Body of an AC servo motor, between two end brackets. Datum: axis and front end; x right, y up, seen from the front; mm.

- Length 194. Stay within 130 square, clear of four M8 screws (13 heads) on a 145 circle at 45°, driven from behind.
- Stator core 114.2 across, 109.5 long, front face 37 back: hold it against 15 N m up to 100 °C.
- Bracket spigots with O-rings: front 112.94, 11 long; rear 114.94, 7 long.
- Screws, each with three quarter-turn copies: front M6 on a 133 circle at 60°; rear M5 at (55, -29.5).
- On top, a connector box 38 square, 171 back: four M3, 27 apart; 18 lead hole at x -2.8, 173.8 back; M4 earth screw at x 7, 164 back.
- Nameplate 54 x 72, 77 back; 2 mm studs at x -20, 106 back and x 20, 48 back.
- Sheds 144 W at 1500 rpm (copper 120, iron and friction 24); 40 °C air, coolant.
- 6,000 a year.

Heat has to leave along the whole length, so I extrude the frame in 6063-T6 with straight fins. At 6,000 a year the die pays. The fins reach 64.5 mm from the axis; the grooves are 3 mm deep mid-side and about 13 near a corner. The corners stay open for the M8 screws.

The core's seat is 114 mm, so the core is 0.2 mm tight. Heating to 160 °C opens the bore by 0.37 mm for assembly, and 0.1 mm of grip is left at 100 °C. The wall there is 4.5 mm.

The bore steps up from 113 to 114 to 115 mm toward the rear. The core therefore passes the rear seat freely and stops on a 0.5 mm shoulder. Each corner's front M6 and rear M5 holes share one solid boss, with only shallow grooves over it. The top is flat, 57 mm wide, for the box and nameplate.

The part in CadQuery (millimetres):

```python
"""Frame.

The part's z = 0 is its front end, and z points forward. FRAME_END, CORE_Z, POWER_Z and NAMEPLATE_Z
are measured from the front bracket's flange face, which lies BRACKET_T ahead of that end.
"""

import math
import cadquery as cq

LEAD_IN = 0.5
PITCH = {3: 0.5, 4: 0.7, 5: 0.8, 6: 1.0}
BRACKET_T = 13
TIE_PCD = 133
TIE_ANGLE = 60
FRAME_END = -207
FRAME_LONG = -FRAME_END - BRACKET_T
FIN_TIP, FIN_T, BARREL_D = 64.5, 2.2, 123
FIN_PLACES = (0, 5.3, 11, 17, 23.6, 30.4, 37.3)
TOP_FLAT, TOP_FIN, TOP_GROOVE_DEEP = 57, 32.8, 6
BOSS_GROOVE_DEEP = 2.2  # grooves over the screw bosses
FLANK = FIN_PLACES[-1] + FIN_T / 2
FINE_D, FINE_SUNK, FINE_PITCH = 1.2, 0.25, 1.5  # fine ribs
FLANK_RIBS, FLANK_RIB_AT, BARREL_RIBS, BARREL_RIB_STEP, FLANK_ROOT = 9, 56.5, 7, 1.5, 2.5
EXTRUDED_BORE, FRONT_SEAT_D, REAR_SEAT_D, REAR_SEAT_LONG = 111, 113, 115, 8
REAR_TIE = (55, -29.5)
FRONT_TAP_DEEP, REAR_TAP_DEEP, TOP_TAP_DEEP = 16, 13, 6.2
LEAD_HOLE, LEAD_AT = 18, (-2.8, 2.8)  # under the connector box
EARTH_AT = (7, -7)
NAMEPLATE_Z = -90
STUD_AT = (-20, 29)
STUD_D = 2
STUD_LONG = 5
POWER_Z = -184
POWER = dict(thread=28.6, mouth=24.4, flange=35, holes=27, back=25.4, hole=26.5)  # MS3102A18-10P
CORE_Z = -50
STATOR_D = 114


def polar(radius, angle):
    return radius * math.cos(math.radians(angle)), radius * math.sin(math.radians(angle))


def quarters(point):
    """A point and its three copies, a quarter turn apart."""
    x, y = point
    return [(x, y), (-y, x), (-x, -y), (y, -x)]


def square(side):
    return quarters((side / 2, side / 2))


def lean(depth, angle):
    return depth * math.tan(math.radians(angle))


def turned(points):
    """A solid revolved about z, from (radius, z)."""
    return cq.Workplane("XZ").polyline(points).close().revolve(360, (0, 0, 0), (0, 1, 0))


def drilled_deep(thread, deep):
    return deep + 2 * PITCH[thread]


def tapped(thread, deep):
    """A blind tapped hole along -z: the thread, then the tap drill's run-out and its 140 degree point."""
    r, core, floor = thread / 2, (thread - PITCH[thread]) / 2, -drilled_deep(thread, deep)
    return turned([(0, 0), (r, 0), (r, -deep), (core, -deep), (core, floor), (0, floor - lean(core, 20))])


FRONT_TIES = quarters(polar(TIE_PCD / 2, TIE_ANGLE))
REAR_TIES = quarters(REAR_TIE)
STUDS = [STUD_AT, (-STUD_AT[0], -STUD_AT[1])]


def on_side(side, x, y):
    """A place on the section, turned about the axis to one of its sides."""
    return cq.Location((0, 0, 0), (0, 0, 1), side) * cq.Location((x, y, 0))


def on_top(z):
    """A workplane on the motor's top."""
    return cq.Workplane(cq.Plane(origin=(0, FIN_TIP, z + BRACKET_T), xDir=(1, 0, 0), normal=(0, 1, 0)))


def frame_profile():
    """The extruded section, without its flank and barrel ribs. The underside is finned like the sides."""
    fins = sorted({s * p for p in FIN_PLACES for s in (1, -1)})
    boss_from, boss_top = FIN_PLACES[-3], FIN_TIP - BOSS_GROOVE_DEEP
    profile = cq.Sketch().circle(BARREL_D / 2)
    for side in (0, 180, 270):
        profile.push([on_side(side, FIN_TIP / 2, -p) for p in fins]).slot(FIN_TIP - FIN_T, FIN_T)
        profile.push([
            on_side(side, boss_top - FINE_SUNK, -(a + b) / 2 + s * FINE_PITCH / 2)
            for a, b in zip(fins[-3:], fins[-2:]) for s in (1, -1)
        ]).circle(FINE_D / 2)
    return (
        profile
        # screw bosses
        .push([on_side(side, boss_top / 2, -(boss_from + FIN_PLACES[-1]) / 2) for side in (0, 90, 180, 270)])
        .rect(boss_top, FIN_PLACES[-1] - boss_from)
        .push([(0, FIN_TIP / 2)])
        .rect(TOP_FLAT, FIN_TIP)
        .push([(0, (FIN_TIP - TOP_GROOVE_DEEP) / 2)])
        .rect(2 * FIN_PLACES[-1], FIN_TIP - TOP_GROOVE_DEEP)
        .push([(s * p, FIN_TIP / 2) for p in (TOP_FIN, FIN_PLACES[-1]) for s in (1, -1)])
        .slot(FIN_TIP - FIN_T, FIN_T, angle=90)
        .reset()
        .circle(EXTRUDED_BORE / 2, mode="s")
        .clean()
    )


def at_flank_root(edge):
    """Whether an edge along z lies where a flank meets the barrel."""
    x, y, _ = edge.Center().toTuple()
    return abs(min(abs(x), abs(y)) - FLANK) < 0.01 and abs(math.hypot(x, y) - BARREL_D / 2) < 0.01


def fine_ribs():
    """The fine ribs on the flanks and on the barrel."""
    flank = [
        (sx * (FLANK - FINE_SUNK), sy * FLANK_RIB_AT + FINE_PITCH * (k - (FLANK_RIBS - 1) / 2))
        for sx in (1, -1) for sy in (1, -1) for k in range(FLANK_RIBS)
    ]
    barrel = [
        polar(BARREL_D / 2 - FINE_SUNK, 45 + 90 * q + BARREL_RIB_STEP * (k - (BARREL_RIBS - 1) / 2))
        for q in range(4) for k in range(BARREL_RIBS)
    ]
    return cq.Workplane("XY").pushPoints(flank + barrel).circle(FINE_D / 2).extrude(-FRAME_LONG)


def frame_bore():
    """Radius and z of the bore, from the front end: spigot seat, the stator's shoulder and seat, spigot seat."""
    front, stator, rear = FRONT_SEAT_D / 2, STATOR_D / 2, REAR_SEAT_D / 2
    shoulder, step = CORE_Z + BRACKET_T, REAR_SEAT_LONG - FRAME_LONG
    return [(front + LEAD_IN, 0), (front, -2 * LEAD_IN), (front, shoulder), (stator, shoulder), (stator, step + 2 * LEAD_IN), (rear, step),
            (rear, 2 * LEAD_IN - FRAME_LONG), (rear + LEAD_IN, -FRAME_LONG)]


front_tap = tapped(6, FRONT_TAP_DEEP).val()
rear_tap = tapped(5, REAR_TAP_DEEP).rotate((0, 0, 0), (0, 1, 0), 180).val()
top_tap = tapped(3, TOP_TAP_DEEP).val()

frame = (
    cq.Workplane("XY")
    .placeSketch(frame_profile())
    .extrude(-FRAME_LONG)
    .edges("|Z")
    .edges(">Y")
    .fillet(0.8)
    .edges("|Z")
    .filter(at_flank_root)
    .fillet(FLANK_ROOT)
    .union(fine_ribs())
    .cut(turned([(0, 0), *frame_bore(), (0, -FRAME_LONG)]))
)
frame = (
    frame.copyWorkplane(cq.Workplane("XY"))
    .pushPoints(FRONT_TIES)
    .cutEach(lambda loc: front_tap.moved(loc), True)
)
frame = (
    frame.copyWorkplane(cq.Workplane("XY", origin=(0, 0, -FRAME_LONG)))
    .pushPoints(REAR_TIES)
    .cutEach(lambda loc: rear_tap.moved(loc), True)
)
frame = frame.copyWorkplane(on_top(POWER_Z)).pushPoints([LEAD_AT]).hole(LEAD_HOLE, 12)
frame = frame.copyWorkplane(on_top(POWER_Z)).pushPoints([EARTH_AT]).hole(4, 12)
frame = (
    frame.copyWorkplane(on_top(POWER_Z))
    .pushPoints(square(POWER["holes"]))
    .cutEach(lambda loc: top_tap.moved(loc), True)
)
frame = frame.copyWorkplane(on_top(NAMEPLATE_Z)).pushPoints(STUDS).hole(STUD_D, STUD_LONG + 1)

result = frame
```
